At the rear of a gimbal motor, one part must clamp the rear bearing's inner ring on the shaft and carry the encoder's magnet ring. The shaft is aluminium with an M25 x 1 thread that ends 6 mm behind the bearing's rear face. The bearing is 25 x 37 x 7 mm. Its shield has a 34 mm hole and ends 1.5 mm behind the bearing. The magnet ring has a 32 mm bore, is 38 mm across and 2.5 mm thick, and must lie 3.5 to 6 mm behind the bearing, inside the 40 mm opening of the sensor board. The shaft can pull on the part with up to 70 N. 450 are needed a year, and each must come off again for a bearing change.

The nut is a stepped ring, 6 mm long, threaded over its whole length.

Its nose is 28 mm across and 2.5 mm long. It passes through the shield's hole with 3 mm to spare all round and presses on the inner ring only. A collar of 35 mm, 1 mm thick, follows just behind the shield. On it the magnet ring rests, centred on a 31.94 mm seat and glued. That leaves 1 mm between ring and board.

There is no room for a hexagon inside the board, so two 1.6 mm holes in the rear face, at radius 14.2 mm, take a pin spanner. Nothing in the nut's shape locks it, and the motor keeps reversing, so a dry nut could work loose and let the shaft go. I therefore set it with one small drop of medium threadlocker on the rear turns of its thread, away from the bearing; more could hold too fast for the spanner's thin pins. Each bearing change needs a fresh drop.

I choose stainless 303. It hardly draws the magnet's field, as plain steel would, and it doesn't gall on the aluminium thread as an aluminium nut could. It turns well, and everything but the two holes comes off the lathe.

CAD program (FreeCAD, mm):

```python
"""Encoder nut. z runs forward, from 0 at the front face of the motor's housing: the bearing's rear face is at -32.5, the shaft's end at -38.5."""

import math
import FreeCAD as App
import Part
from FreeCAD import Vector

UP = Vector(0, 0, 1)
DRILL_POINT = 140
BEARING_6805 = (25, 37, 7)


def polar(r, angle):
    return r * math.cos(math.radians(angle)), r * math.sin(math.radians(angle))


def circle_of(r, count, z, first=45):
    return [Vector(*polar(r, first + 360 * k / count), z) for k in range(count)]


BEARING_Z = (-9, -32.5)
JOURNAL_R = BEARING_6805[0] / 2
ABUTMENT_R = 14
SHAFT_END = -38.5
CHAMFER = 0.3
# Set with one small drop of medium threadlocker on the rear turns of the thread, away from the bearing
NUT_PROFILE = [(JOURNAL_R, SHAFT_END), (15.97 - CHAMFER, SHAFT_END), (15.97, SHAFT_END + CHAMFER), (15.97, -36), (17.5, -36), (17.5, -35),
               (ABUTMENT_R, -35), (ABUTMENT_R, BEARING_Z[1]), (JOURNAL_R, BEARING_Z[1])]
NUT_HOLES = circle_of(14.2, 2, SHAFT_END, 90)  # for a pin spanner
HOLE_D = 1.6
HOLE_DEPTH = 1.5


def turn(profile):
    points = [Vector(r, 0, z) for r, z in profile]
    face = Part.Face(Part.makePolygon(points + points[:1]))
    return face.revolve(Vector(0, 0, 0), UP, 360)


def drill(place, d, depth):
    point = d / 2 / math.tan(math.radians(DRILL_POINT / 2))
    hole = Part.makeCylinder(d / 2, depth, place, UP)
    return hole.fuse(Part.makeCone(d / 2, 0, point, place + UP * depth, UP))


nut = turn(NUT_PROFILE)
for place in NUT_HOLES:
    nut = nut.cut(drill(place, HOLE_D, HOLE_DEPTH))

result = nut.removeSplitter()
Part.show(result)
```
